The battery bay of a robot mower opens downward and is closed by a screwed hatch. This part keeps splashed water out of the joint. Measured about the bay's centre, the mouth is 78.5 x 140.5 mm, and the hatch's upstand, which enters it, is 76.5 x 138.5 mm; both have corners of about 3 mm. Six bosses on the hatch, 7.1 mm across, stand at (±28, ±80) and (±48.5, 0) and stop the hatch 2 mm from the flat face around the mouth. The hatch is opened only to change the battery, and we need 10,000 a year.

The joint closes to a fixed 2 mm, so the seal needs a soft material that takes moulding tolerances at low force. Closed-cell EPDM sponge, 3 mm thick, is squeezed by a third and soaks up hardly any water.

A plain ring can be die-cut from sheet. Its window of 76.9 x 138.9 mm leaves 0.2 mm around the upstand, which therefore locates it while the hatch is offered up from below. The band is 6 mm wide. Of this 0.8 mm overhangs the mouth and 5.2 mm is squeezed against the face. The outside, 88.9 x 150.9 mm, stays 0.5 mm clear of the nearest bosses, so no sponge gets trapped under them and the gap stays at 2 mm.

The part in CadQuery (millimetres):

```python
"""Hatch gasket."""

import cadquery as cq

BAY_SIZE = (77.5, 139.5)
GASKET_T = 3
GASKET_W = 6
GASKET_CORNER = 3
GASKET_INSIDE = (BAY_SIZE[0] - 0.6, BAY_SIZE[1] - 0.6)

opening = (
    cq.Workplane("XY")
    .rect(*GASKET_INSIDE)
    .extrude(GASKET_T)
    .edges("|Z")
    .fillet(GASKET_CORNER)
)

gasket = (
    cq.Workplane("XY")
    .rect(GASKET_INSIDE[0] + 2 * GASKET_W, GASKET_INSIDE[1] + 2 * GASKET_W)
    .extrude(GASKET_T)
    .edges("|Z")
    .fillet(GASKET_CORNER + GASKET_W)
    .cut(opening)
)

result = gasket
```
